This piece carries the pull from a fishing reel's knob to the stud that drives the reel. Datum: the seat plane on the crank axis; "below" is away from the reel.

- A steel washer, 11 mm across, bears on the seat.
- The stud is 6.51 mm where it passes through. Its head starts 4.5 mm below the seat: 9.5 mm round, 5.6 mm high, with flats 8 mm apart parallel to the crank radius. It clamps with 3.7 kN and must not turn.
- The knob shaft is parallel, 45 mm away. Its 5.01 mm tail enters a face 27 mm below the seat, under a 10 mm washer. Its 7 mm riveted head, 0.7 mm thick, starts 5.9 mm above that face and must not stand proud.

Beyond 30 mm from the crank axis, stay at least 14 mm below the seat. The knob pulls sideways with up to 100 N, 25 mm below its face. Salt spray; 30,000 a year.

The sideways pull twists the slim end of the arm, so I size that first. The section there is 7 mm wide and 6.3 mm deep: 100 × 28.6 / (0.2 × 7 × 6.3²) = 51 MPa in shear, against a shear yield of about 0.58 × 160 = 93 MPa for die-cast aluminium A380. The beam widens to about 13 mm at the root, where bending is greatest.

At this volume a die pays, and it forms the cranked shape directly. The parting lies on the plane of symmetry. The bores and seats are machined, then masked while the arm is painted.

The root is 15.6 mm across with a 6.5 mm bore, which gives the stud a 0.01 mm press. A pocket 8.1 mm wide takes the head's flats and stops it turning. The head bears on 28 mm²: 3700 / 28 = 132 MPa, against about 160 MPa.

At the tip, a 7.5 mm recess 0.8 mm deep hides the riveted head. Both bores have a 0.2 mm lead-in where the pieces enter.

CAD program (FreeCAD, mm):

```python
"""Arm."""

import math
import FreeCAD as App
import Part
from FreeCAD import Vector

CRANK = 45
DROP = 27                           # from the arm's seat to its knob face
BORE_D = 6.5                        # reamed for the stud
HEAD_Z, HEAD_FLATS = -4.5, 8        # the head is clamped on the arm, and its flats key it there
ROOT_D, ROOT_H, ROOT_EDGE, ROOT_BLEND = 15.6, 7.7, 1.8, 4
BOSS_D, BOSS_H, BOSS_EDGE, BOSS_BLEND = 11.2, 6.7, 0.7, 2
FACET_X, FACET_ANGLE, FACET_BEND = -1.6, 39, 6
ARM_ROWS = [(1, -14.5, -0.5, 6.6), (5, -17.2, -2, 6), (9, -19.8, -5.8, 5.2), (13, -22.2, -9.7, 4.6),
            (17, -24.1, -13.1, 4.2), (21, -25.4, -16.2, 3.9), (25, -26.3, -18.5, 3.7), (29, -26.7, -19.9, 3.6),
            *[(x, -26.8, -20.5, 3.5) for x in (33, 37, 41, CRANK)]]
ARM_FULL = 2.8
POCKET_L, POCKET_W, POCKET_R = 9.9, HEAD_FLATS + 0.1, 1.6   # takes the flats of the stud's head
RIVET_ROOM_D, RIVET_ROOM_H = 7.5, 0.8
TAIL_D = 5
LEAD = 0.2                          # lead-in of fitted ends and bores


def oval(x, z, a, b, full):
    """A section of half axes a and b; full is 2 for an ellipse and more for squarer ones."""
    ways = [(math.cos(k * math.pi / 8), math.sin(k * math.pi / 8)) for k in range(16)]
    sizes = [(abs(c) ** full + abs(s) ** full) ** (1 / full) for c, s in ways]
    points = [Vector(x, a * c / size, z + b * s / size) for (c, s), size in zip(ways, sizes)]
    curve = Part.BSplineCurve()
    curve.interpolate(Points=points, PeriodicFlag=True, Parameters=[float(k) for k in range(17)])
    return Part.Wire([curve.toShape()])


def nearest(shapes, point):
    """The edge or face whose centre is nearest to the point."""
    return min(shapes, key=lambda shape: shape.CenterOfMass.distanceToPoint(point))


def facet():
    """All that lies beyond the arm's flat, sloping outer face."""
    knee = (FACET_X, -ROOT_H)
    foot = (FACET_X + (2 * DROP - ROOT_H) / math.tan(math.radians(FACET_ANGLE)), -2 * DROP)
    corners = [(-DROP, -ROOT_H), (-DROP, -2 * DROP), foot, knee, (-DROP, -ROOT_H)]
    outline = Part.makePolygon([Vector(x, -DROP, z) for x, z in corners])
    beyond = Part.Face(outline).extrude(Vector(0, 2 * DROP, 0))
    return beyond.makeFillet(FACET_BEND, [nearest(beyond.Edges, Vector(FACET_X, 0, -ROOT_H))])


def arm_body():
    """The arm's outside: a lofted beam, blended into a root and a boss."""
    boss_top = BOSS_H - DROP
    sections = [oval(x, (low + top) / 2, half, (top - low) / 2, ARM_FULL) for x, low, top, half in ARM_ROWS]
    body = Part.makeLoft(sections, True, False, False, 8)
    post_h = DROP + ROOT_H
    for x, z, d, turn, blend in ((0, -ROOT_H, ROOT_D, 180, ROOT_BLEND), (CRANK, boss_top, BOSS_D, 0, BOSS_BLEND)):
        post = Part.makeCylinder(d / 2, post_h, Vector(0, 0, -post_h / 2))
        post = post.rotated(Vector(0, 0, 0), Vector(0, 0, 1), turn).translated(Vector(x, 0, z))
        body = body.fuse(post)
        # the seam between the beam and the new post
        walls = [face for face in body.Faces if isinstance(face.Surface, Part.Cylinder)]
        wall = max(walls, key=lambda face: face.CenterOfMass.x)
        seam = [edge for edge in wall.Edges if not isinstance(edge.Curve, (Part.Circle, Part.Line))]
        body = body.makeFillet(blend, seam)
    beyond = facet()
    body = body.common(Part.makeBox(4 * CRANK, 4 * CRANK, DROP, Vector(-2 * CRANK, -2 * CRANK, -DROP)))
    body = body.cut(Part.makeCylinder(BOSS_D, DROP, Vector(CRANK, 0, boss_top))).removeSplitter()
    body = body.cut(beyond)

    def on_facet(edge):
        """Whether the edge borders the sloping outer face or its bend."""
        middle = Part.Vertex(edge.valueAt((edge.FirstParameter + edge.LastParameter) / 2))
        return middle.distToShape(beyond)[0] < 1e-3

    body = body.makeFillet(ROOT_EDGE, [edge for edge in body.Edges
                                       if not isinstance(edge.Curve, Part.Line) and on_facet(edge)])
    body = body.makeFillet(BOSS_EDGE, nearest(body.Faces, Vector(CRANK, 0, boss_top)).Edges)
    return body.makeFillet(BOSS_EDGE, min(body.Faces, key=lambda face: face.CenterOfMass.z).Edges)


pocket = Part.makeBox(POCKET_L, POCKET_W, DROP, Vector(-POCKET_L / 2, -POCKET_W / 2, HEAD_Z - DROP))
pocket = pocket.makeFillet(POCKET_R, [edge for edge in pocket.Edges if edge.BoundBox.ZLength > DROP / 2])

boss_top = BOSS_H - DROP
arm = arm_body().cut(pocket)
arm = arm.cut(Part.makeCylinder(BORE_D / 2, DROP, Vector(0, 0, -DROP)))
arm = arm.cut(Part.makeCylinder(TAIL_D / 2, DROP, Vector(CRANK, 0, boss_top - DROP)))
arm = arm.cut(Part.makeCylinder(RIVET_ROOM_D / 2, RIVET_ROOM_H, Vector(CRANK, 0, boss_top - RIVET_ROOM_H)))
for d, x, z in ((BORE_D, 0, HEAD_Z), (TAIL_D, CRANK, -DROP)):
    arm = arm.cut(Part.makeCone(d / 2 + LEAD, d / 2, LEAD, Vector(x, 0, z)))

result = arm
Part.show(result)
```
